A racing-style seat back has a soft foam bolster on each side. When the seat tilts and jerks, the rider leans on it, and foam alone would fold outward. Design the stiffener inside it. One shape must fit both sides: 18 a machine, 2,160 a year.

It stands on the side tube of the seat's frame, 25.4 in diameter and straight over the 400 or so beside the rider's ribs. From that tube's axis, the foam's outer side is 110 outward at its widest, narrowing to 90 near the seat's back, and its crown is 135 forward. Foam must cover everything. The foam is poured round the welded frame, so it must be able to flow through.

The load is 300 N outward, at the front of the stiffener. A rider must never feel a point or an end.

An open loop of tube lets the foam pass and has no free end: both ends are welded to the frame. It leaves the side tube, runs 75 outward, then 82 forward, and crosses over at the front. It is symmetric end to end, so the same piece turned round fits the other side.

The 300 N acts 82 ahead of the frame tube: 24.5 Nm, or 12.3 Nm in each leg. S355 tube of 12.7 x 1.5 has a section modulus of 133 mm³, which gives 92 MPa in the legs. The front run can bear more: 300 N at the middle of its 320 bends it by up to 300 x 320 / 4 = 24 Nm, or 180 MPa. That is about half of the steel's yield strength of 355 MPa.

The ends stand 390 apart on the frame. The forward legs lean in by 35 each, so the front run is shorter than the root.

All four bends have the same radius of 26, so one bending tool does the piece. The ends are coped to the 25.4 tube for a close weld. To the side, about 25 of foam remains at the front run, and about 9 near the seat's back.

CAD program (FreeCAD, mm):

```python
"""Bolster wing."""

import math

import FreeCAD as App
import Part
from FreeCAD import Vector

GA11 = 3.04
Y = Vector(0, 1, 0)
SEAT_TUBE = 25.4
SEAT_HOOP = [(145, 570), (88, 688)]
WING_D, WING_WALL, WING_R, WING_X, WING_Y, WING_RAKE, WING_H = 12.7, 1.5, 26, 220, (110, 500), 35, 112  # a loop in each bolster of the back
BACK_FLOOR = 46
SEAT_TUBE_DEPTH = BACK_FLOOR - GA11 - SEAT_TUBE / 2
COPE = 0.2  # before coping, the tube starts at twice this share of the frame tube's diameter from that tube's axis


def peg(at, along, d, length):
    return Part.makeCylinder(d / 2, length, at, along)


def mirrored(half):
    """A line that is symmetric in x, from its right half."""
    return [*half, *((-p[0], *p[1:]) for p in reversed(half))]


def wing_corners(root):
    """Out from the hoop's side, forward into the bolster, and back; x = 0 is on the hoop's axis."""
    half, out, up = (WING_Y[1] - WING_Y[0]) / 2, WING_X - SEAT_HOOP[0][0], WING_H - SEAT_TUBE_DEPTH
    return [Vector(x, y, z) for y, x, z in mirrored([(half, root, 0), (half, out, 0), (half - WING_RAKE, out, up)])]


def fillet_polyline(corners, radius):
    """A wire through the corners, with an arc at each inner one."""
    edges = []
    start = corners[0]
    for before, corner, after in zip(corners, corners[1:], corners[2:]):
        a = (before - corner).normalize()
        b = (after - corner).normalize()
        half_angle = a.getAngle(b) / 2
        setback = radius / math.tan(half_angle)
        arc_start = corner + a * setback
        arc_end = corner + b * setback
        arc_mid = corner + (a + b).normalize() * (radius / math.sin(half_angle) - radius)
        edges.append(Part.LineSegment(start, arc_start).toShape())
        edges.append(Part.Arc(arc_start, arc_mid, arc_end).toShape())
        start = arc_end
    edges.append(Part.LineSegment(start, corners[-1]).toShape())
    return Part.Wire(edges)


corners = wing_corners(COPE * SEAT_TUBE * 2)
path = fillet_polyline(corners, WING_R)


def rod(radius):
    """A solid round bar along the path."""
    profile = Part.Wire([Part.Circle(corners[0], corners[1] - corners[0], radius).toShape()])
    return path.makePipeShell([profile], True, False)


part = rod(WING_D / 2).cut(rod(WING_D / 2 - WING_WALL))
for end in (0, -1):
    at = wing_corners(0)[end]
    part = part.cut(peg(at - Y * SEAT_TUBE, Y, SEAT_TUBE, 2 * SEAT_TUBE))

result = part
Part.show(result)
```
